A plug-in power module needs a lower case half that carries its circuit board, takes the cover and holds the catch. 30,000 a year.

Datum: x from the centre plane, y from the case's rear face, z from the underside; mm.

- The cover is 122.4 wide inside. Its top's inner bends begin at z 39.6; its rear corner bends end at y 1.8. The case ends at y 375.
- Eight clinched M3 standoffs, 4.2 diameter, at (-7, 7.5), (54.5, 7.5), (-54, 102), (-4, 98.5), (45, 187), (-54, 222), (54, 333), (-54, 333).
- On both sides, M3 cover screws hold at (y 8, z 13), (45, 31) and (225, 31). One at (362, 31) passes through into a front plate.
- Another M3 screw at (362, 8) holds that plate. Its 4.6 head must not stand out.
- At x negative a 7.1 square bolt leaves sideways, y 367.8 to 374.9, centred at z 16.5. The base backs it against 172 N toward the rear.
- Indoor air; the base is earthed.

A channel does all of this in one piece: a floor for the standoffs and two walls for the screws. I choose 1 mm galvanised steel from a progressive die, which 30,000 a year pays for.

It is 122.1 mm wide, so the cover has 0.15 mm of play a side. The walls stop at 39.5 mm, just under the cover's bend, and start at y 2.2 to clear its rear corners.

A 1 mm sheet holds only two turns of M3. The six cover screws therefore get drawn collars, 2.1 mm long with the sheet, for four turns. The front plate's upper screws pass through plain 3.4 mm holes, and the lower ones sit in countersinks.

The bolt leaves through a notch open to the front. Its rear edge lies 0.1 mm behind the bolt and takes the shock: 172 / (1 x 7.1) = 24 MPa.

CAD program (CadQuery, mm):

```python
"""Base."""

import cadquery as cq

W = 124
L = 375
COVER_T, BASE_T, BEND_R = 0.8, 1, 1
COVER_FIT = 0.15  # a side, between skirt and wall
BASE_X, BASE_H = W / 2 - COVER_T - COVER_FIT, 39.5  # outside and top of the base's walls
CORNER_Y = 2.2
BASE_Y, BASE_CORNER_X = 1, 58  # rear edge of the floor
SIDE_SCREWS = [(8, 13), (45, 31), (225, 31)]  # y, z; from the cover into the base
FACE_LOW, FACE_HIGH = (362, 8), (362, 31)  # into the face plate, below the skirt and through it
M3 = 3
COLLAR_H = 1.1
HEAD_D = 4.6
SINK_HOLE = 3.4
FIT = 0.1
PLAY = 0.2
BOLT_S = 7.1
BOLT_Y, BOLT_Z = L - FIT - BOLT_S / 2, 16.5
POSTS = [(-7, 7.5), (54.5, 7.5),
         (-54, 102), (-4, 98.5), (45, 187), (-54, 222), (54, 333), (-54, 333)]
POST_D = 4.2


def folded(x, h, t, r=BEND_R):
    """The section of a sheet of thickness t, bent up to walls at x and -x outside."""
    outer = r + t
    return (
        cq.Workplane("XZ", origin=(0, CORNER_Y, 0))
        .moveTo(-x, h)
        .lineTo(-x, outer)
        .tangentArcPoint((outer, -outer))
        .lineTo(x - outer, 0)
        .tangentArcPoint((outer, outer))
        .lineTo(x, h)
        .lineTo(x - t, h)
        .lineTo(x - t, outer)
        .tangentArcPoint((-r, -r))
        .lineTo(-x + outer, t)
        .tangentArcPoint((-r, r))
        .lineTo(-x + t, h)
        .close()
    )


def tapped_collars(side, t):
    """Extruded M3 holes, from a sheet's outer face inward."""
    return (
        cq.Workplane("YZ", origin=(side * BASE_X, 0, 0))
        .pushPoints(SIDE_SCREWS)
        .circle((M3 + t) / 2)
        .extrude(-side * (t + COLLAR_H))
    )


def bolt_notch():
    """The wall's steel backs the bolt."""
    y = BOLT_Y - BOLT_S / 2 - FIT
    return cq.Workplane("XY", origin=(-BASE_X, y, BOLT_Z)).box(
        BASE_X, L - y, BOLT_S + 2 * PLAY, centered=(False, False, True)
    )


t = BASE_T

# floor and walls, bent from one sheet
base = folded(BASE_X, BASE_H, t).extrude(-(L - CORNER_Y))

# rear edge of the floor, between the corners
base = base.union(
    cq.Workplane("XY", origin=(0, BASE_Y, 0)).box(
        2 * BASE_CORNER_X, CORNER_Y - BASE_Y, t, centered=(True, False, False)
    )
)

# post holes
base = base.cut(cq.Workplane("XY").pushPoints(POSTS).circle(POST_D / 2).extrude(t))

# cover screws, in both walls
for side in (-1, 1):
    base = base.union(tapped_collars(side, t))
base = base.cut(
    cq.Workplane("YZ").pushPoints(SIDE_SCREWS).circle(M3 / 2).extrude(BASE_X, both=True)
)

# face plate screws, in both walls
base = base.cut(
    cq.Workplane("YZ").pushPoints([FACE_HIGH]).circle(SINK_HOLE / 2).extrude(BASE_X, both=True)
)
for side in (-1, 1):
    seat = cq.Plane(origin=(side * BASE_X, *FACE_LOW), xDir=(0, 1, 0), normal=(side, 0, 0))
    base = (
        base.copyWorkplane(cq.Workplane(seat))
        .pushPoints([(0, 0)])
        .cskHole(SINK_HOLE, HEAD_D, 90, depth=t)
    )

base = base.cut(bolt_notch())

result = base
```
